Seven of these in every instrument, 2,100 a year, hold plastic front panels at their proper distance from a steel frame. Measured from the panel's flat inner face, the frame's front is 39 mm away; it is 2 mm sheet with a 4.5 mm hole opposite each part, which a driver can reach from behind. The panel is 3 mm ABS, and nothing may show or break through on its painted front. Someone moving the instrument may pull on a panel, so each part should bear 50 N straight outward, at room temperature.

Nothing may pass through the panel, so the part is bonded to its inside and screwed from the frame's side. A plain turned bar does this. Aluminium holds a small thread well and can be taken off and refitted often.

The length is 39 mm, the whole distance from panel to frame. A diameter of 19 mm gives 284 mm² of bond, so 50 N loads the adhesive with only 0.18 MPa.

The frame end has a blind M4 thread. An M4 × 10 screw passes the 2 mm sheet and engages 8 mm, twice its diameter. The thread runs 1.5 mm deeper and the drill ends at 11 mm, far from the bonded face. A small chamfer breaks the edge at the frame end; the bonded end keeps its full diameter.

CAD program (FreeCAD, mm):

```python
"""Cover boss. Its frame end is at z = 0; the end bonded to the panel is at z = -39."""

import math
import FreeCAD as App
import Part
from FreeCAD import Vector

FRONT = 42
WALL = 3
PITCH = {2: 0.4, 3: 0.5, 4: 0.7, 5: 0.8, 6: 1, 12: 1.75}


def sunk(shape, places, d, top, bottom):
    """Holes down the -z of each place."""
    for place in places:
        hole = Part.makeCylinder(d / 2, bottom - top, Vector(0, 0, -bottom))
        shape = shape.cut(hole.transformed(place.toMatrix()))
    return shape


def tapped(shape, places, d, top, tip):
    """Blind threads: tapped past the screw's tip, and drilled past the tap."""
    spare = 1 if d < 4 else 1.5
    shape = sunk(shape, places, d, top, tip + spare)
    return sunk(shape, places, round(d - PITCH[d], 1), tip, tip + spare + math.ceil(3.2 * PITCH[d]) / 2)


length = FRONT - WALL
p = Part.makeCylinder(9.5, length, Vector(0, 0, -length))
p = p.makeChamfer(0.5, [e for e in p.Edges if abs(e.CenterOfMass.z) < 0.01])
p = tapped(p, [App.Placement()], 4, 0, 8)

result = p.removeSplitter()
Part.show(result)
```
